This is the back of a ball-shaped toy robot's body. Datum: body centre, X across, Y rearward, Z up. Need: 20,000 a year, for indoor use.

- Meets the front shell at Y = 0: 156 mm wide, Z −64.5 to 67. Above Z 15.3, that shell's 1 mm lip enters by 2 mm. Below Z −16, two tongues of it enter as far as Y 5, ahead of the legs.
- 2.9 mm screws enter bosses at (±61, −4, 28) and (±26, 46, −40).
- Surrounds a 96 mm dome bezel, centred at Z 52.6 and tipped 3.5°, and carries its 70 N downward load. Traps the bezel's forked tongue, 18 mm wide and 1.8 mm thick, which ends at Y 51.8, Z 46.6.
- Clears a 92 × 50 mm belly, and legs at Z −50 to −16.5 as far back as Y 39.4.
- Backs the hub blocks at X ±63.5 to 66, Y 0: up to 280 N each.
- Holds a 40 mm speaker at Z 16.5, microphones at X ±37, Z 31, and floor sensors at X ±46, Z −24.
- Guides the back edge of the 1.6 mm main board at X ±25: underside at Z −13, edge at Y 63.4.
- Admits a USB-C plug, 12.35 × 6.5 mm, at X −10, Z −9.8, and a switch at X 10, Z −9.
- Depth: 75 mm at most.

Almost everything this shell serves is reached from behind, so I mould it in ABS and draw it along Y. Walls are 2.2 mm. Speaker slots, microphone holes and the 13 × 7 mm USB opening then need no slides. Only the panel lines on the sides do.

The screw bosses lie deep inside. Wells sunk from the back carry the heads down to them, so all four screws can be short.

The floor sensors look outward and down, across the draw. Each gets a scoop that contains its cone of sight and runs out rearward, so that the mould still opens.

Two ledges at the dome opening carry the bezel. Ribs at Z ±13 start at the parting and meet the ends of the hub blocks, so that a twist on a hub presses along a rib. As drawn they are too thin for it: a rib meets its block over 1.3 × 2.5 mm, so 280 N presses with 86 MPa, and ABS yields near 45 MPa. Before the mould is cut, a 2.2 mm wall at X ±63.5 to 65.7 must join the two ribs on each side, from the parting back to the skin. The push then spreads over 13 × 2.2 mm and peaks near 30 MPa. The speaker sits in a ring-shaped seat between two screw posts.

CAD program (build123d, mm):

```python
"""Rear shell."""

import math
from functools import cache
from build123d import *

hub_z = 98
half_width, crown, keel, wall = 78, 67, 64.5, 2.2
FRONT = (-1, 70, (2.4, 2.05, 2.45), 0.993)  # way, depth, fullness at side, crown and keel, share of the depth at which it ends flat
REAR = (1, 68, (2.7, 2.7, 2.7), 0.975)
skin_draft, lap = 0.035, 2
side_seam = (-6, -3, 31.5, 36)  # middle Y and Z, half length, half height
side_branch = [(-28.8, -7.9), (-33.1, -12.6), (-36.2, -14.7)]  # Y and Z of a branch of that seam, on the front shell only
shell_screws = [(-61, 28), (61, 28)]
shell_boss_y = -4
bezel_r = 48
bezel_z = 52.6
bezel_tilt = 3.5
bezel_skirt = 10
bezel_notch = (34.6, -4.5)  # width and height of the two notches in its skirt, by which it rests on the rear shell
trunnion_x = 63.5
wheel_r = 20
neck_z = 27.7
leg_y = 26.4
leg_tip_r = 13
leg_back = leg_y + leg_tip_r
floor_z = wheel_r + neck_z
leg_top_z = 81.5
deck_z = floor_z + 2
rear_mounts = [(-26, 58), (26, 58)]
rear_mount_y = 46
belly = (92, 50)
main_board = (72, 80, 1.6)
main_board_z = 85
usb_x, power_switch_x = -10, 10
speaker_d, speaker_z, speaker_y, speaker_screw_x = 40, 16.5, 54, 27
rear_sensor = (46, -24)
rear_sensor_aim = (0.72, 0.42, -0.55)
sensor_size, sensor_optic, sensor_spread, mic_at, mic_d = (11, 8, 2.4), (4, 1.8, 0.6), 15, (37, 31), 7
SMALL, LARGE = (2.2, 1.75, 2.5, 4.6, 4.2, 1.83), (2.9, 2.3, 3.2, 5.6, 5.5, 2.41)
Y = Vector(0, 1, 0)
Z = Vector(0, 0, 1)


def polar(r, degrees):
    return r * math.cos(math.radians(degrees)), r * math.sin(math.radians(degrees))


def slope(degrees):
    return math.tan(math.radians(degrees))


def block(xs, ys, zs):
    return Solid.make_box(*(abs(b - a) for a, b in (xs, ys, zs)), Plane((min(xs), min(ys), min(zs))))


def post(d, start, end, draft=0.7):
    """A boss or a core pin, d across at start, that widens toward end."""
    way = Vector(end) - Vector(start)
    plane = Plane(start, z_dir=way)
    return Solid.make_cone(d / 2, d / 2 + way.length * slope(draft), way.length, plane) if draft else Solid.make_cylinder(d / 2, way.length, plane)


def rib(xs, zs, y0, y1, draft=0.7):
    """A rib or a pocket along Y, xs by zs at y0, that widens toward y1."""
    def end(y, grow):
        (a, b), (c, d) = sorted(xs), sorted(zs)
        return Wire.make_polygon([(a - grow, y, c - grow), (b + grow, y, c - grow), (b + grow, y, d + grow), (a - grow, y, d + grow)])
    return Solid.make_loft([end(y0, 0), end(y1, abs(y1 - y0) * slope(draft))], ruled=True)


def around(middle, size):
    return middle - size / 2, middle + size / 2


def rounded(corners, grow=0, y=0):
    """A closed outline in X and Z through corners (X, Z, radius), with those corners rounded, grown all round."""
    points, n, edges, arcs = [Vector(x, y, z) for x, z, _ in corners], len(corners), [], []
    hand = math.copysign(1, sum(points[i - 1].cross(points[i]).Y for i in range(n)))
    for i, (here, (_, _, r)) in enumerate(zip(points, corners)):
        a, b = (points[i - 1] - here).normalized(), (points[(i + 1) % n] - here).normalized()
        half, inward = math.radians(a.get_angle(b)) / 2, (a + b).normalized()
        centre, size = here + inward * (r / math.sin(half)), r + grow * hand * math.copysign(1, b.cross(a).Y)
        ways = [(a * math.cos(half) - inward).normalized(), -inward, (b * math.cos(half) - inward).normalized()]
        arcs.append([centre + w * size for w in ways])
    for arc, following in zip(arcs, arcs[1:] + arcs[:1]):
        edges += [Edge.make_three_point_arc(*arc)] if arc[0] != arc[2] else []
        edges.append(Edge.make_line(arc[2], following[0]))
    return Wire(edges)


def plug(corners, grow, y0, y1, draft=1):
    """A rounded outline drawn along Y, grown by grow at y0, that widens toward y1."""
    return Solid.make_loft([rounded(corners, grow, y0), rounded(corners, grow + abs(y1 - y0) * slope(draft), y1)], ruled=True)


def girth(side, t, inset=0):
    """Half width, top and bottom of the body at the share t of a shell's depth."""
    return [(size - inset) * (1 - skin_draft * t - (1 - skin_draft) * max(t, 0) ** n) ** (1 / n) for size, n in zip((half_width, crown, keel), side[2])]


def oval(y, half, top, bottom, x=0):
    """An ellipse across Y that starts at its lowest point."""
    high, plane = (top + bottom) / 2, Plane((x, y, (top - bottom) / 2), x_dir=-Z, z_dir=Y)
    points = [plane.from_local_coords((high * math.cos(a), half * math.sin(a))) for a in (k * math.pi / 12 for k in range(24))]
    return Wire([Edge.make_spline(points, periodic=True, parameters=list(range(25)))])


@cache
def skin(side, inset=0):
    """One end of the body as a solid, inset all round; it runs on a little past the parting."""
    way, depth, _, last = side
    shares = [-0.07] + [last * math.sin(k * 0.12) / math.sin(12 * 0.12) for k in range(13)]
    return Solid.make_loft([oval(way * t * (depth - inset), *girth(side, t, inset)) for t in shares])


def skin_y(side, x, z, inset=0):
    """Where the skin lies over a point of the front view."""
    lo, hi = 0, side[3]
    for _ in range(30):
        half, top, bottom = girth(side, t := (lo + hi) / 2, inset)
        lo, hi = (t, hi) if math.hypot(x / half, (2 * z - top + bottom) / (top + bottom)) < 1 else (lo, t)
    return side[0] * lo * (side[1] - inset)


def skin_plane(side, x, z, inset=0):
    """The plane that touches the skin there, with its Z outward and its X level."""
    at = lambda u, v: Vector(u, skin_y(side, u, v, inset), v)
    normal = (at(x + 1, z) - at(x - 1, z)).cross(at(x, z + 1) - at(x, z - 1)).normalized() * -side[0]
    return Plane(at(x, z), x_dir=Z.cross(normal), z_dir=normal)


bezel_place = Pos(0, 0, bezel_z) * Rot(bezel_tilt, 0, 0)


def dome_opening():
    return post(2 * bezel_r + 0.5, (0, 0, -bezel_skirt - 1), (0, 0, 60), 0).moved(bezel_place)


def belly_opening():
    with BuildPart() as opening:
        with BuildSketch(Plane.XY.offset(deck_z - hub_z + 1.5)):
            SlotOverall(belly[0] + 0.5, belly[1] + 0.5)
        extrude(amount=-60)
    return opening.part


def leg_notches():
    """Where the legs leave the body. Behind the belly opening, a lip of the rear shell lies under them."""
    top = leg_top_z - hub_z + 0.2
    return [rib((-85, 85), (floor_z - hub_z - 0.1, top), leg_back + 0.2, -5, 1), rib((-84, 84), (-70, top - 5), 12, -5, 1)]


def bezel_ledges():
    """A ledge each side of the dome opening, hung from its edge, on which the bezel rests."""
    top, edge = bezel_notch[1] - 0.1, bezel_r + 0.4
    above = block(around(0, 2 * edge), (-10, 60), (top, 30)).moved(bezel_place)
    return [(rib((s * (bezel_r - 2.5), s * (edge + 1.5)), (bezel_z + top - 1.7, bezel_z + 3), 2.6, 45) - above) & skin(REAR, 1) for s in (-1, 1)]


def bezel_ribs(way):
    """Three ribs at the dome opening: two are notched for the bezel's tongue, and the middle one enters its fork."""
    tongue_z = bezel_z + way * bezel_r * slope(bezel_tilt) - bezel_skirt + 0.9
    start = way * (bezel_r + 0.4) + bezel_skirt * slope(bezel_tilt)
    notch = rib((-12, 12), around(tongue_z + way * 0.1, 2.2), start + way * 3.6, start - way, 2)
    ribs = [rib(around(x, 1.3), (tongue_z - 5, tongue_z + 12), start, way * 72) for x in (-7, 0, 7)]
    return [ribs[0] - notch, ribs[1], ribs[2] - notch]


def skin_x(y, z):
    """Where the skin lies over a point of the side view."""
    side = FRONT if y < 0 else REAR
    half, top, bottom = girth(side, abs(y) / side[1])
    return half * math.sqrt(1 - ((2 * z - top + bottom) / (top + bottom)) ** 2)


def seam_grooves(side):
    """The oval panel line round each hub; only the front shell has its branch. The line's outer wall leans, to stand square to the skin."""
    y, z, long, high = side_seam
    turns = [polar(1, 10 * k) for k in range(36)]
    line = [skin_x(y + long * u, z + high * v) for u, v in turns]

    def loop(grow, xs):
        return Wire([Edge.make_spline([(x, y + (long + grow) * u, z + (high + grow) * v) for x, (u, v) in zip(xs, turns)], periodic=True, parameters=list(range(37)))])
    with BuildPart() as grooves:
        add(Solid.make_loft([loop(0, [50] * 36), loop(0, [x - 0.9 for x in line]), loop(1.2, [x + 0.3 for x in line]), loop(1.2, [half_width + 5] * 36)], ruled=True))
        with BuildSketch(Plane.YZ), Locations((y, z)):
            Ellipse(long - 0.3, high - 0.3)
        extrude(amount=half_width + 6, mode=Mode.SUBTRACT)
        if side == FRONT:
            with BuildSketch(Plane.YZ.offset(55)):
                with BuildLine():
                    ThreePointArc(*side_branch)
                trace(line_width=0.6)
            extrude(amount=half_width - 55)
        mirror(about=Plane.YZ)
        add(skin(side, 0.45), mode=Mode.SUBTRACT)
    return grooves.part


def lap_step(inset, y0, y1):
    half, top, bottom = girth(FRONT, 0, inset)
    return Solid.extrude(Face(oval(y0, half, top, bottom)), Y * (y1 - y0))


def pilot(size, mouth, way, depth):
    """A cored hole for a screw to cut its thread in."""
    return post(size[1], Vector(mouth) - way * 0.01, Vector(mouth) + way * min(depth, 11 * size[1]), -0.6)


mic_y = round(skin_y(REAR, *mic_at, wall) - 4.5, 1)


def sensor_plane(side):
    """The face of a rear edge sensor, which looks outward, back and down; its X lies square to the body's Y."""
    aim = Vector(side * rear_sensor_aim[0], *rear_sensor_aim[1:]).normalized()
    return Plane(skin_plane(REAR, side * rear_sensor[0], rear_sensor[1]).offset(-wall - 2.4).origin, x_dir=Y.cross(aim), z_dir=aim)


def frustum(plane, *ends):
    """A solid between two rectangles (xs, ys, z) in a plane's coordinates."""
    return Solid.make_loft([Wire.make_polygon([plane.from_local_coords((x, y, z)) for x, y in ((x0, y0), (x1, y0), (x1, y1), (x0, y1))]) for (x0, x1), (y0, y1), z in ends], ruled=True)


def sensor_shadow(side, long, wide, z0, z1):
    """A rectangle that lies z0 before a rear sensor's face, drawn along the body's Y until it lies z1 before it."""
    plane, grow = sensor_plane(side), abs(z1 - z0) * slope(4)
    shift = (z1 - z0) * plane.y_dir.Y / plane.z_dir.Y
    return frustum(plane, (around(0, long), around(0, wide), z0), (around(0, long + 2 * grow), around(shift, wide + 2 * grow), z1))


def sensor_scoop(side, grow=0, start=-0.1):
    """The opening for a rear sensor's cone of sight. Behind, it runs out along Y, so that the mould draws."""
    plane, far = sensor_plane(side), 9
    long, fore, aft, spread = sensor_optic[0] + 0.6 + 2 * grow, sensor_optic[1] / 2 + 0.3 + grow, 4.9 + grow, far * slope(sensor_spread)
    return frustum(plane, (around(0, long), (-fore, aft), start), (around(0, long + 2 * spread), (-fore - spread, aft + far * plane.y_dir.Y / plane.z_dir.Y + 2), far))


def rear_openings():
    """Speaker slots, the USB-C and switch openings, and the holes of the microphones"""
    top = main_board_z + main_board[2] - hub_z
    slots = [(0, speaker_z + k * 4, 2 * math.sqrt(16.5 ** 2 - (k * 4) ** 2), 1.6) for k in range(-3, 4)]
    slots += [(usb_x, top + 1.6, 13, 7), (power_switch_x, top + 2.4, 8, 4.4)]  # a USB-C plug's body is 12.35 x 6.5
    slots += [(s * mic_at[0], mic_at[1], 2.6, 2.6) for s in (-1, 1)]
    return [plug([(x + i * w / 2, z + j * h / 2, h / 2 - 0.1) for i, j in ((1, 1), (1, -1), (-1, -1), (-1, 1))], 0, skin_y(REAR, x, z, wall) - (7 if h > 4 else 3), 72) for x, z, w, h in slots]


shell_wells = [(x, shell_boss_y, z) for x, z in shell_screws] + [(x, rear_mount_y, z - hub_z) for x, z in rear_mounts]


def screw_wells():
    return [post(LARGE[4] + 0.6, (x, y + 1.8, z), (x, 64, z)) for x, y, z in shell_wells]


board_z = main_board_z - hub_z
with BuildPart() as speaker_seat:
    add(post(speaker_d + 3.4, (0, speaker_y - 3, speaker_z), (0, 72, speaker_z)))
    add([post(speaker_d + 0.4, (0, speaker_y, speaker_z), (0, speaker_y - 4, speaker_z)), post(speaker_d - 2.6, (0, speaker_y - 1, speaker_z), (0, 73, speaker_z), -0.7)], mode=Mode.SUBTRACT)
with BuildPart() as room:
    add(skin(REAR, wall))
    add(bezel_ribs(1), mode=Mode.SUBTRACT)
    add(speaker_seat.part, mode=Mode.SUBTRACT)
    for s in (-1, 1):
        add(post(SMALL[3], (s * speaker_screw_x, speaker_y - 8, speaker_z), (s * speaker_screw_x, 70, speaker_z)), mode=Mode.SUBTRACT)
        guide = rib(around(s * 25, 1.3), (board_z - 5, board_z + 6), 57, 70) - rib(around(s * 25, 4), (board_z - 0.1, board_z + main_board[2] + 0.1), 63.6, 56, 1)
        add(guide, mode=Mode.SUBTRACT)
        add([rib((s * trunnion_x, s * 80), around(z, 1.3), 0, 50) for z in (-13, 13)], mode=Mode.SUBTRACT)
        add(sensor_shadow(s, sensor_size[0] + 2.8, sensor_size[1], -1, 5).moved(Pos(sensor_plane(s).y_dir * -2)) - sensor_shadow(s, sensor_size[0] + 0.2, 30, 0, -2), mode=Mode.SUBTRACT)
        at = Vector(s * mic_at[0], mic_y, mic_at[1])
        add(post(mic_d + 2.6, at - Y * 3.5, at + Y * 18) - post(mic_d, at, at - Y * 4, 0) - post(mic_d - 2, at - Y, at + Y * 19, -0.7), mode=Mode.SUBTRACT)
with BuildPart() as wells:
    add([post(LARGE[4] + 3.4, (x, y, z), (x, 64, z)) for x, y, z in shell_wells])
    add(skin(REAR, 1), mode=Mode.INTERSECT)
with BuildPart() as shell:
    add(skin(REAR))
    add(seam_grooves(REAR), mode=Mode.SUBTRACT)
    add(room.part, mode=Mode.SUBTRACT)
    add([block((-90, 90), (-10, 0), (-90, 90)), lap_step(wall - 1.15, -1, lap + 0.2) - block(around(0, 2 * half_width - 5), (-2, 5), (-90, 15))], mode=Mode.SUBTRACT)
    add(wells.part)
    add(screw_wells(), mode=Mode.SUBTRACT)
    add([post(LARGE[2], (x, y - 1, z), (x, y + 3, z), 0) for x, y, z in shell_wells], mode=Mode.SUBTRACT)
    add([dome_opening(), belly_opening(), *leg_notches()], mode=Mode.SUBTRACT)
    add(bezel_ledges())
    add(rear_openings() + [sensor_scoop(s) for s in (-1, 1)], mode=Mode.SUBTRACT)
    add([pilot(SMALL, (s * speaker_screw_x, speaker_y - 8, speaker_z), Y, skin_y(REAR, speaker_screw_x, speaker_z, wall) - speaker_y + 8) for s in (-1, 1)], mode=Mode.SUBTRACT)

result = shell.part
```
